This is the hand grip on the lever of a grease gun, worked with greasy hands or gloves. Positions are measured from the lever's free end.

- Lever tail: a steel channel 111 mm long, 16.6 mm wide and 22 mm deep, with a round back of 8.3 mm radius and its open side toward the barrel.
- On each open edge sits a barb 0.8 mm high and 5 mm long. Its steep side is 69 mm from the end, and it slopes down toward the end.
- The grip is pushed on from the free end, without glue, and must stay on.
- Hand force: 316 N, toward the barrel.
- With the lever shut, the barrel lies 37 mm from the channel's open edges at the tail's front and 53 mm at its end. Fingers need 25 mm.
- Mineral grease, rain, −10 to +50 °C.
- 50,000 a year.

A soft TPE moulding stretches over the steel and needs no fastener. The grade must be an oil-resistant one, as common styrene TPE swells in mineral grease and would lose its hold. Its bore is 0.25 mm tighter than the tail on every side, and one pocket across the bore takes both barbs.

Outside, the grip is 22.4 mm wide and 27.2 mm deep. Before the grooves and the barb pocket, its walls are about 2.5 to 3.2 mm, thinning to 2.1 mm at the two rounded corners on the barrel side. It covers the lever's end with 3 mm of rubber.

Those two corners have a radius of 5 mm, which leaves 1.4 mm over the barbs and 1.3 mm under the grooves that run all the way round. A rounder corner of 7 mm would leave only 0.6 mm at both places, too thin over steel edges where the fingers press.

Four bumps, 4.8 mm high and 19 mm apart, stand on the barrel side and keep a greasy hand from sliding. More than 30 mm stays free to the barrel. The palm side has cross grooves 0.8 mm deep, and the first four run all the way round.

The mould parts along the sides, where the section is widest, so grooves and bumps come free in the direction of opening. A slide forms the bore, and the rubber stretches off the barb pocket.

The model, in FreeCAD:

```python
"""Grip. x runs along the lever toward its free end, which lies at x = 316; the barrel is toward -y."""

import math

import FreeCAD as App
import Part
from FreeCAD import Vector

LEVER_BACK = 13.5
LEVER_END = 316
TAIL_W = 16.6
TAIL_BELLY = -8.5
BARB_U, BARB_L, BARB_H = 247, 5, 0.8  # a barb on each cheek catches in the grip
BARB = [(BARB_U, TAIL_BELLY + 0.5), (BARB_U + 0.7, TAIL_BELLY - BARB_H), (BARB_U + 1.5, TAIL_BELLY - BARB_H), (BARB_U + BARB_L, TAIL_BELLY + 0.5)]
GRIP_U, GRIP_END, GRIP_W, GRIP_BACK, GRIP_BELLY, GRIP_STRETCH = 205, 319, 22.4, 15.8, -11.4, 0.25
GROOVE_U, GROOVE_PITCH, GROOVES, RING_GROOVES, GROOVE_W, GROOVE_H = 229.5, 3.75, 17, 4, 2.4, 0.8
BUMP_U, BUMP_PITCH, BUMPS, BUMP_H = 249.5, 19, 4, 4.8


def rounded_polygon(points, radii):
    """Closed wire with one radius per corner; 0 leaves the corner sharp."""
    corners = []
    for i, (p, r) in enumerate(zip(points, radii)):
        to_last = (points[i - 1] - p).normalize()
        to_next = (points(i + 1) if callable(points) else points[(i + 1) % len(points)]) - p
        to_next.normalize()
        half = to_last.getAngle(to_next) / 2
        setback = r / math.tan(half)
        middle = p + (to_last + to_next).normalize() * (r / math.sin(half) - r)
        corners.append((p + to_last * setback, middle, p + to_next * setback))

    edges = []
    for i, (start, middle, end) in enumerate(corners):
        edges.append(Part.LineSegment(corners[i - 1][2], start).toShape())
        if radii[i] > 0:
            edges.append(Part.Arc(start, middle, end).toShape())
    return Part.Wire(edges)


def grip_section(u, inset=0):
    """Widest at the parting line, y = 0."""
    w, back, belly = GRIP_W / 2 - inset, GRIP_BACK - inset, GRIP_BELLY + inset
    points = [(0, w), (belly, w - 0.6), (belly, 0.6 - w), (0, -w), (back, 0.8 - w), (back, w - 0.8)]
    back_r = 10.2 - inset
    belly_r = 5 - inset  # a larger radius leaves too little rubber over the barbs
    return rounded_polygon([Vector(u, y, z) for y, z in points], [0, belly_r, belly_r, 0, back_r, back_r])


def grip_bore():
    """The lever's tail, a little tighter."""
    r, centre = TAIL_W / 2 - GRIP_STRETCH, LEVER_BACK - TAIL_W / 2
    belly = TAIL_BELLY + GRIP_STRETCH
    a = Vector(GRIP_U, centre, r)
    b = Vector(GRIP_U, belly, r)
    c = Vector(GRIP_U, belly, -r)
    d = Vector(GRIP_U, centre, -r)
    profile = Part.Wire([
        Part.LineSegment(a, b).toShape(),
        Part.LineSegment(b, c).toShape(),
        Part.LineSegment(c, d).toShape(),
        Part.Arc(d, Vector(GRIP_U, centre + r, 0), a).toShape(),
    ])
    bore = Part.Face(profile).extrude(Vector(LEVER_END - GRIP_U, 0, 0))
    outline = Part.makePolygon([Vector(x, y, -r) for x, y in BARB + BARB[:1]])
    barb = Part.Face(outline).extrude(Vector(0, 0, 2 * r))
    return bore.fuse(barb).removeSplitter()


def bump_section(length, width, radius, y):
    x, z = length / 2, width / 2
    points = [Vector(-x, y, -z), Vector(x, y, -z), Vector(x, y, z), Vector(-x, y, z)]
    return rounded_polygon(points, [radius] * 4)


def grip_body():
    sections = [grip_section(u, depth) for u, depth in ((-GROOVE_W / 2, -0.2), (-0.3, GROOVE_H), (0.3, GROOVE_H), (GROOVE_W / 2, -0.2))]
    core = Part.makeLoft(sections, True, True)
    groove = Part.makeBox(GROOVE_W, 2 * GRIP_W, 2 * GRIP_W, Vector(-GROOVE_W / 2, -GRIP_W, -GRIP_W)).cut(core)
    back_half = Part.makeBox(2 * GROOVE_W, 2 * GRIP_W, 3 * GRIP_W, Vector(-GROOVE_W, 0, -1.5 * GRIP_W))
    back_groove = groove.common(back_half)

    bump = Part.makeLoft(
        [
            bump_section(15, 18, 5, GRIP_BELLY + 5),
            bump_section(6, 9, 2.2, GRIP_BELLY - BUMP_H),
        ],
        True,
    )
    tip = min(bump.Faces, key=lambda f: f.CenterOfMass.y)
    bump = bump.makeFillet(1.5, tip.Edges)

    grip = Part.Face(grip_section(GRIP_U)).extrude(Vector(GRIP_END - GRIP_U, 0, 0))
    free_end = max(grip.Faces, key=lambda f: f.CenterOfMass.x)
    grip = grip.makeFillet(4, free_end.Edges)
    mouth = min(grip.Faces, key=lambda f: f.CenterOfMass.x)
    grip = grip.makeFillet(0.8, mouth.Edges)

    for k in range(GROOVES):
        tool = groove if k < RING_GROOVES else back_groove
        grip = grip.cut(tool.translated(Vector(GROOVE_U + k * GROOVE_PITCH, 0, 0)))
    for k in range(BUMPS):
        grip = grip.fuse(bump.translated(Vector(BUMP_U + k * BUMP_PITCH, 0, 0)))
    return grip


result = grip_body().cut(grip_bore())
Part.show(result)
```
